- Shows the installer which wire colour belongs in each slot of a network jack; one on each side.
- Datum, mm: x back from the jack's face, z up from the underside of its nose, y from the centre plane.
- It sits on a flat side at y 8.85, made up of a plastic block (z 7.5 to 12.8) and a circuit board's edge (z 12.8 to 13.8).
- Neighbours: a flange ends at x 11.4, a cover starts at x 27.0, and a roof overhangs from z 13.85 out to y 9.
- The wire slots are at x 13.5, 17.3, 21.1 and 24.9.
- It is handled during wiring, then stays indoors at up to 60 °C.
- 2,000,000 a year, two per jack.

The side lies only 0.15 mm below the roof's edge. A 0.1 mm self-adhesive PET film therefore stays inside the jack's outline, where fingers and neighbouring jacks are less likely to catch it.

At 15 x 6.1 mm the label spans all four slots and uses nearly the whole flat. It leaves 0.6 mm in total between flange and cover, and 0.25 mm in height, for placing it. It also covers most of the board's bare edge.

The corners have a 1 mm radius, because square ones lift first. The outline is the same for both sides, so one steel-rule die cuts all of them from the roll.

The model, in CadQuery:

```python
"""Label, drawn flat about its own centre, not from the jack's datum: x runs back along the jack, y over the height of its side, z out from the glued face."""

import cadquery as cq

LABEL_L, LABEL_H, LABEL_T, LABEL_R = 15, 6.1, 0.1, 1

result = (
    cq.Workplane("XY")
    .rect(LABEL_L, LABEL_H)
    .extrude(LABEL_T)
    .edges("|Z")
    .fillet(LABEL_R)
)
```
